At the end of a crawler's boom, this frame guides a blasting head up and down. Datum: the boom's axis at the front face of its end clamp. That face is split by a 4 mm gap level with the axis, and has M6 threads 35 mm each side at 35 up, and 17 each side at 36 down. Two 15 mm profile rails, 135 long, face each other with their backs 55.5 mm from the middle, centred 17.5 forward, from 30 to 165 down; their backs have M5 threads at 77 and 137 down. Up to 18 forward, the head's carriage rises to 51 down in the middle, and to 33 down beyond 31.5 mm each side; farther forward, it rises to 26 down. A 1,500 N actuator, its eye 20 wide, hangs on a 6 mm shoulder screw with M5 thread, 34 forward and 102 up. A 5 mm cable passes 14 right, 4 up, in a grommet for 1.5 mm panels. If the head hits a stiffener, 3,490 N pushes it back, 292 down: both wheels' peak torque, 2 × 240 N m, over their radius of 0.1375 m. Wet grit. 60 a year.

The rails must stay parallel, so back, cheeks and actuator ears are one piece, milled from 6061-T6 plate. A bolted frame would need setting at every build.

The blow on the head governs. At the back web's lower edge, 24 mm down, it bends the cheeks with 3,490 × 0.268 = 935 N m. Two cheeks, 10 thick and 33 deep there, would have 3,630 mm³ and see 258 MPa against about 240 at yield: they could stay bent after such a blow. So they are 44 deep, like the ears, from 24 down to their lower end, and taper only above that, to 10 at the top. They have 6,450 mm³ and see 145 MPa.

The web ends 9 mm above the carriage's sides at their highest, and a 62 mm tongue runs on down between them to the lower screws. Behind each rail, the back stands 3.5 mm in from the cheek as a shoulder, so the rail is straight as soon as it is pressed home.

The ears are 9 thick and 21 apart; one is plain, and the other takes the pin's thread. At the cable, a recess leaves 1.5 mm for the grommet.

The model, in FreeCAD:

```python
"""Lift frame."""

import math
import FreeCAD as App
import Part
from FreeCAD import Vector

RIGHT = Vector(1, 0, 0)
LEFT = Vector(-1, 0, 0)
FRONT = Vector(0, -1, 0)
SIDES = (1, -1)
CLEAR = {3: 3.4, 4: 4.5, 5: 5.5, 6: 6.6, 8: 9, 12: 13}
COUNTERBORE = {4: 7.5, 5: 9.5, 6: 11, 8: 14}
SUNK_HEAD = 2.24  # ISO 10642 head, in diameters


def paired(points):
    """The points, and their mirror images on the left."""
    return [(side * p[0], *p[1:]) for side in SIDES for p in points]


SHOULDER_THREAD = {6: (5, 9.5), 8: (6, 11)}  # thread, and its length below the shoulder, neck included
GUIDE_WR = 15  # rail width
GUIDE_PITCH = 60  # rail holes' pitch
GUIDE_M = 5  # their thread, in the rail that is tapped from below
CORD_HOLE = 8  # hole in the panel
CORD_T = 1.5  # panel thickness
CORD_OD = 12  # flange diameter
SPLIT = 4
FRAME_W, FRAME_T, FRAME_TOP, FRAME_LOW, BRIDGE_LOW, BEVEL = 131, 10, 113, -165, 26, 3
CHEEK_DEEP, CHEEK_KNEE, TONGUE_W, TONGUE_T, TONGUE_LOW, TONGUE_SLOT_X = 44, -24, 74, 8, -49, (25, 34)  # the cheeks taper only above the web's lower edge, where a blow on the head bends them
TONGUE_END_X, WEB_LOW, RAIL_SHOULDER = 31, -24, 3.5  # the web ties the cheeks down to where the guide blocks come, and runs on behind each rail as its shoulder
EAR_GAP, EAR_T, EAR_DEEP, EAR_LOW, PIN_Y, PIN_Z = 21, 9, 44, 92, -34, 102
FRAME_SCREWS, TONGUE_SCREWS, FRAME_SCREW_SEAT = paired([(35, 35)]), paired([(17, -36)]), 3.5
CABLE_HOLE = (14, 4)
GUIDE_Y = -FRAME_T - GUIDE_WR / 2
GUIDE_SCREW_Z = (-137, -137 + GUIDE_PITCH)
PIVOT = (6, 30)

XZ = App.Rotation(Vector(1, 0, 0), 90)
YZ = App.Rotation(Vector(1, 1, 1), 120)


def outline(origin, plane, corners):
    """A polygon on a plane; a corner's third number is its radius."""
    points = [Vector(c[0], c[1], 0) for c in corners]
    turns = []
    for i, c in enumerate(corners):
        p = points[i]
        if len(c) > 2:
            radius = c[2]
            back = (points[i - 1] - p).normalize()
            ahead = (points[(i + 1) % len(points)] - p).normalize()
            half = back.getAngle(ahead) / 2
            reach = radius / math.tan(half)
            middle = (back + ahead).normalize() * (radius / math.sin(half) - radius)
            turns.append([p + back * reach, p + middle, p + ahead * reach])
        else:
            turns.append([p])
    edges = []
    for turn, following in zip(turns, turns[1:] + turns[:1]):
        if len(turn) == 3:
            edges.append(Part.Arc(*turn).toShape())
        edges.append(Part.LineSegment(turn[-1], following[0]).toShape())
    face = Part.Face(Part.Wire(edges))
    return face.transformed(App.Placement(origin, plane).toMatrix())


def bore(points, way, d, depth):
    """Plain holes, entered from the side that way names; a through thread is one at the major diameter."""
    return [Part.makeCylinder(d / 2, depth, Vector(*p), way * -1) for p in points]


def counterbore(points, way, m, depth, sunk):
    return bore(points, way, COUNTERBORE[m], sunk) + bore(points, way, CLEAR[m], depth)


def countersink(points, way, m, depth):
    heads = [Part.makeCone(SUNK_HEAD * m / 2, m / 2, (SUNK_HEAD - 1) * m / 2, Vector(*p), way * -1) for p in points]
    return heads + bore(points, way, CLEAR[m], depth)


def slot(x1, x2, width, depth):
    """A round-ended slot between two centres, from the back face forwards."""
    r = width / 2
    wire = Part.Wire([
        Part.LineSegment(Vector(x1, 0, -r), Vector(x2, 0, -r)).toShape(),
        Part.Arc(Vector(x2, 0, -r), Vector(x2 + r, 0, 0), Vector(x2, 0, r)).toShape(),
        Part.LineSegment(Vector(x2, 0, r), Vector(x1, 0, r)).toShape(),
        Part.Arc(Vector(x1, 0, r), Vector(x1 - r, 0, 0), Vector(x1, 0, -r)).toShape(),
    ])
    return Part.Face(wire).extrude(FRONT * depth)


def deck_corners(right):
    """A symmetric outline from its right half."""
    return right + [(-c[0], *c[1:]) for c in right[::-1]]


CHEEK_X = FRAME_W / 2 - FRAME_T
EAR_X = EAR_GAP / 2 + EAR_T


def make_lift_frame():
    """Bridge, two tapered cheeks and the actuator's ears, from one plate."""
    cheek = [(0, FRAME_TOP), (-FRAME_T, FRAME_TOP), (-CHEEK_DEEP, CHEEK_KNEE), (-CHEEK_DEEP, FRAME_LOW), (0, FRAME_LOW)]
    ear = [(0, EAR_LOW), (0, FRAME_TOP), (BEVEL - EAR_DEEP, FRAME_TOP), (-EAR_DEEP, FRAME_TOP - BEVEL), (-EAR_DEEP, EAR_LOW + BEVEL), (BEVEL - EAR_DEEP, EAR_LOW)]
    shoulder = CHEEK_X - RAIL_SHOULDER
    web = [(TONGUE_END_X, TONGUE_LOW, 3), (TONGUE_END_X, WEB_LOW, 5.5), (shoulder, WEB_LOW, 5.5), (shoulder, FRAME_LOW), (FRAME_W / 2, FRAME_LOW), (FRAME_W / 2, FRAME_TOP)]
    frame = outline(Vector(), XZ, deck_corners(web)).extrude(FRONT * FRAME_T)
    pocket = deck_corners([(TONGUE_W / 2, TONGUE_LOW), (TONGUE_W / 2, BRIDGE_LOW, 5.5)])
    frame = frame.cut(outline(FRONT * TONGUE_T, XZ, pocket).extrude(FRONT * (FRAME_T - TONGUE_T)))

    added, holes = [], []
    for side in SIDES:
        added.append(outline(Vector(side * CHEEK_X, 0, 0), YZ, cheek).extrude(Vector(side * FRAME_T, 0, 0)))
        added.append(outline(Vector(side * EAR_GAP / 2, 0, 0), YZ, ear).extrude(Vector(side * EAR_T, 0, 0)))
        bevel = [(side * (FRAME_W / 2 - BEVEL), FRAME_TOP), (side * FRAME_W / 2, FRAME_TOP), (side * FRAME_W / 2, FRAME_TOP - BEVEL)]
        holes.append(outline(Vector(), XZ, bevel).extrude(FRONT * CHEEK_DEEP))
        x1, x2 = sorted(side * x for x in TONGUE_SLOT_X)
        holes.append(slot(x1, x2, SPLIT, TONGUE_T))  # the clamp's split shows through the tongue
        holes += countersink([(side * FRAME_W / 2, GUIDE_Y, z) for z in GUIDE_SCREW_Z], Vector(side, 0, 0), GUIDE_M, FRAME_T)
    holes += bore([(EAR_X, PIN_Y, PIN_Z)], RIGHT, PIVOT[0], EAR_T)
    holes += bore([(-EAR_X, PIN_Y, PIN_Z)], LEFT, SHOULDER_THREAD[PIVOT[0]][0], EAR_T)
    holes += counterbore([(x, -FRAME_T, z) for x, z in FRAME_SCREWS + TONGUE_SCREWS], FRONT, 6, FRAME_T, FRAME_T - FRAME_SCREW_SEAT)
    for d, depth in ((CORD_OD + 2, FRAME_T - CORD_T), (CORD_HOLE, FRAME_T)):  # the grommet's seat
        holes += bore([(CABLE_HOLE[0], -FRAME_T, CABLE_HOLE[1])], FRONT, d, depth)

    frame = frame.multiFuse(added).removeSplitter()
    for hole in holes:
        frame = frame.cut(hole)
    return frame.removeSplitter()


result = make_lift_frame()
Part.show(result)
```
